When a 37 g toy robot rolls without a base, it stands on one driven wheel, 30.4 mm across, and leans back on this small trailing wheel; the lean should be between 10 and 20 degrees. The trailing axle lies 34.6 mm behind the driven one and 0.2 mm below it when the robot is upright. It is a split pin 3.6 mm across on an arm, with 4.8 mm between the arm's face and barbs 4.4 mm wide over their tips, and the tread should be centred 1.5 mm from that face to run in line. Speed is about 60 mm/s on a smooth table, and 60,000 are needed a year.

The diameter sets the lean. At 13.5 mm the trailing wheel's radius is 8.45 mm less than the driven one's, and over 34.6 mm that tips the robot back about 14 degrees, in the middle of the range.

The load is a fraction of 0.36 N, so strength isn't a question. I use clear polycarbonate, moulded, which takes being dropped and trodden on.

The bore is 3.8 mm, 0.2 over the pin. On a tread only 2.8 mm wide that play would let the wheel wobble visibly, so the hub runs on to 4.6 mm. That also fills the space up to the barbs, with 0.2 mm left to turn freely.

Six windows leave a rim of 1.5 mm and spokes of similar width, so no section is thick. The wheel lies in one half of the mould, with its flat back on the parting.

CAD program (CadQuery, mm):

```python
"""Support wheel."""

from math import cos, radians, sin
import cadquery as cq

PLAY = 0.2  # running clearance


def polar(radius, angle):
    return radius * cos(radians(angle)), radius * sin(radians(angle))


SUPPORT_D = 13.5
SUPPORT_WIDTH = 2.8
SUPPORT_AXLE = 3.6
SUPPORT_SPOKES = 6
SUPPORT_HUB = 4.6


def sector(inner, outer, start, end):
    """A closed outline between two radii and two angles."""
    middle = (start + end) / 2
    return (
        cq.Workplane("XY")
        .moveTo(*polar(outer, start))
        .threePointArc(polar(outer, middle), polar(outer, end))
        .lineTo(*polar(inner, end))
        .threePointArc(polar(inner, middle), polar(inner, start))
        .close()
    )


radius, eye = SUPPORT_D / 2, (SUPPORT_AXLE + PLAY) / 2
part = (
    cq.Workplane("XZ")
    .moveTo(eye, 0)
    .lineTo(radius, 0)
    .lineTo(radius, SUPPORT_WIDTH - 0.5)
    .tangentArcPoint((-0.5, 0.5))
    .lineTo(eye + 1.2, SUPPORT_WIDTH)
    .lineTo(eye + 1.1, SUPPORT_HUB)
    .lineTo(eye, SUPPORT_HUB)
    .close()
    .revolve(360, (0, 0), (0, 1))
)

pocket = sector(SUPPORT_AXLE / 2 + 1.5, radius - 1.5, -19, 19).extrude(SUPPORT_WIDTH)
for k in range(SUPPORT_SPOKES):
    part = part.cut(pocket.rotate((0, 0, 0), (0, 0, 1), k * 360 / SUPPORT_SPOKES))

result = part
```
